This is the fixed half of a monitor's right tilt hinge. Datum: the tilt axis; x outward from the monitor's middle. A reference plane through the axis falls 39 degrees to the rear; u runs down it, v square to it and upward. All in mm.

- The hinge shaft has a 7 square, which must not turn in this part. Washers 13 across clamp the part with 700 N; its outer face is at x = 47.3.
- The stand bracket's web has its underside at v = 4, from u = 25 to 47. M4 screws come down through it at x = 35.5, u = 31 and 41. The bracket's cheek begins at x = 48.3.
- A counterbalance spring of 1.6 wire hooks in 12.4 behind and 12.6 below the axis.
- Two plastic covers enclose the part. The rear one's inside is at v = 6, and has a radius of 9.4 round the axis. The front one's inside rises from 8.1 behind and 32.5 below the axis to 6.0 behind and 12.5 below.

The worst load is 4.9 N m about the axis, when the screen is pushed against its stop. We build 100,000 monitors a year, with one of these in each.

The part joins an upright face at the shaft to a sloping one under the bracket, so one bent piece of 2 mm S355 does it. It is cut and bent in a progressive die and nickel plated.

The square hole is shaved to 7.12 mm. After plating, about 0.1 mm of play remains, so the part slides along the shaft and passes on the washers' clamping force. The price is about 0.9 degree of turn each way. The eye has a radius of 8.5 mm, 2 mm more than the washers.

Below the eye the cheek narrows to about 9.8 mm. There 4.9 N m / 32 mm³ gives 153 MPa, under half of the steel's yield.

The flange lies flat against the web, 22 mm long. Sheet of 2 mm holds fewer than three M4 threads, so two 5.4 mm holes take self-clinching nuts instead. A 2 mm hole takes the spring's hook.

The model, in CadQuery:

```python
"""Hinge leaf right. The fixed half of a hinge: its flange slides under the stand bracket's web.

Origin on the desk under the middle of the monitor's base, y to the rear, z up: the tilt axis is at y = AXIS_Y, z = AXIS_Z.
The neck's seam is the reference plane that falls from the axis to the rear.
"""

from math import cos, radians, sin
import cadquery as cq

WALL = 2
SIDES = (1, -1)
CLINCH = {3: (4.2, 6.3, 1.5), 4: (5.4, 7.9, 2)}  # self-clinching nuts by thread: hole, body, height
DECK_Z = 26
AXIS_Y = -12.3
AXIS_Z = 58.5
NECK_SLOPE = 39
NECK_BACK = 8
NECK_TOP = 50
STEEL_T = 2
BEND_R = 3
CHEEK_EYE = 8.5
WEB_FROM = 25
WEB_TO = 47
FOOT_FRONT = -3.3
LEAF_X, LEAF_EDGE = 47.3, 29  # outer face of a hinge leaf, and the inner edge of its flange
HINGE_SCREWS = [(s * 35.5, u) for s in SIDES for u in (31, 41)]
KEY_HOLE, KEY_HOLE_R = 7.12, 0.3  # shaved: plated, it slides on the shaft's square with 0.1 of play, 0.9 degree each way
COIL_R = 7.6
CHEEK_HOOK_ANGLE = 250
CHEEK_HOOK_REACH = -16
HOOK_HOLE = 2
WEB_Z = NECK_BACK - WALL


def on_slope(u, v):
    """The (y, z) of a point u down the neck's seam and v behind it."""
    a = radians(NECK_SLOPE)
    return AXIS_Y + u * cos(a) + v * sin(a), AXIS_Z - u * sin(a) + v * cos(a)


def on_coil(angle, along=0):
    """The (y, z) of a point on a spring's coil, from the rear upward, or along its tangent there, in the sense of tilting back."""
    a = radians(angle)
    return AXIS_Y + COIL_R * cos(a) + along * sin(a), AXIS_Z + COIL_R * sin(a) - along * cos(a)


top = WEB_Z - STEEL_T
root = top - STEEL_T - BEND_R


def leaf_cheek(hole=KEY_HOLE):
    """In the base's (y, z)."""
    outline = [
        (FOOT_FRONT - 0.2, DECK_Z + 4),
        on_slope(WEB_TO + 1.5, root - 3),
        on_slope(WEB_TO + 1.5, root),
        on_slope(WEB_FROM - 1.5, root),
        on_slope(WEB_FROM - 7, WEB_Z - 0.5),
        on_slope(0, WEB_Z - 0.5),
        (AXIS_Y, AXIS_Z - CHEEK_EYE),
        (-5.6, NECK_TOP - 2.5),
    ]
    plate = cq.Workplane("YZ", origin=(LEAF_X, 0, 0))
    eye = cq.Workplane("YZ", origin=(LEAF_X, AXIS_Y, AXIS_Z))
    key = eye.rect(hole, hole).extrude(-STEEL_T).edges("|X").fillet(KEY_HOLE_R)
    hook = plate.moveTo(*on_coil(CHEEK_HOOK_ANGLE, CHEEK_HOOK_REACH)).circle(HOOK_HOLE / 2).extrude(-STEEL_T)
    return (
        plate.polyline(outline).close().extrude(-STEEL_T)
        .union(eye.circle(CHEEK_EYE).extrude(-STEEL_T))
        .cut(key)
        .cut(hook)
    )


def leaf_flange():
    """The flange and its bend, in the neck's frame: y down the seam, z out of the neck's back."""
    bend_x = LEAF_X - STEEL_T - BEND_R
    outer = (BEND_R + STEEL_T) * cos(radians(45))
    inner = BEND_R * cos(radians(45))
    screws = [place for place in HINGE_SCREWS if place[0] > 0]
    return (
        cq.Workplane("XZ", origin=(0, WEB_FROM, 0))
        .moveTo(LEAF_EDGE, top)
        .lineTo(bend_x, top)
        .threePointArc((bend_x + outer, root + outer), (LEAF_X, root))
        .lineTo(LEAF_X - STEEL_T, root)
        .threePointArc((bend_x + inner, root + inner), (bend_x, top - STEEL_T))
        .lineTo(LEAF_EDGE, top - STEEL_T)
        .close()
        .extrude(-(WEB_TO - WEB_FROM))
        .edges("|Z").edges("<X").fillet(3)
        .cut(cq.Workplane("XY").pushPoints(screws).circle(CLINCH[4][0] / 2).extrude(top))
    )


flange = leaf_flange().rotate((0, 0, 0), (1, 0, 0), -NECK_SLOPE).translate((0, AXIS_Y, AXIS_Z))

result = leaf_cheek().union(flange)
```
